Task: the hub on which a folding handrail swings. Two per machine, 600 a year.

Datum: the hub's inner end, 1 mm from a fixed index disc, on the pivot's axis. The fixed journal is 25 mm in diameter and ends 46.3 mm from the datum. An M10 button-head screw with a 30 × 2.5 mm washer goes on its end to keep the hub on. Nothing there may stand out to catch clothing. Two bronze bushes, 25 × 28 × 20 mm, carry the hub.

The handrail, a 32 mm steel tube, meets the hub radially, centred 32 mm from the datum. A 32 mm steel barrel for the locking pin lies parallel to the axis at 40 mm radius, 65° round from the rail.

A user leaning on the rail puts 640 N·m into the hub, held by the pin.

The barrel fixes the outside: at 40 mm radius and 32 mm across, it just touches a 48 mm hub. The two are welded along that line, so the load passes directly from rail to pin.

The 28 mm bore is 46 mm long. A bush at each end spreads the support, which matters because the pin's reaction is 640 / 0.040 = 16 kN. The bore ends 0.3 mm short of the journal, so the washer clamps on the journal and the hub still turns.

Beyond the bore, a 32 mm recess takes washer and screw head. The hub is 55 mm long, which hides both.

The rail's tube sits in a round seat milled to 18 mm from the axis. This locates it for welding and leaves 4 mm of wall over the bushes. S355 suits the load and welds well.

The hub is turned from 50 mm bar. The bore is finished after welding, so that distortion cannot pinch the bushes.

CAD program (FreeCAD, mm):

```python
"""Rail hub."""

import FreeCAD as App
import Part
from FreeCAD import Vector

STUB_D = 48
HUB_L = 55
BUSH_D = 28
BORE_L = 46
RAIL_ON_HUB = 32
RAIL_ROOT = 18
RAIL = (32, 6)

hub = Part.makeCylinder(STUB_D / 2, HUB_L)
top_edges = [e for e in hub.Edges if e.BoundBox.ZMin > HUB_L - 0.01]
hub = hub.makeFillet(2.5, top_edges)
hub = hub.cut(Part.makeCylinder(BUSH_D / 2, HUB_L))
hub = hub.cut(Part.makeCylinder(32 / 2, HUB_L - BORE_L, Vector(0, 0, BORE_L)))

rail_seat = Part.makeCylinder(RAIL[0] / 2 + 0.15, STUB_D / 2)
rail_seat.Placement = App.Placement(
    Vector(RAIL_ROOT, 0, RAIL_ON_HUB),
    App.Rotation(Vector(1, 1, 1), 120),  # cylinder axis along +X
)

result = hub.cut(rail_seat)
Part.show(result)
```
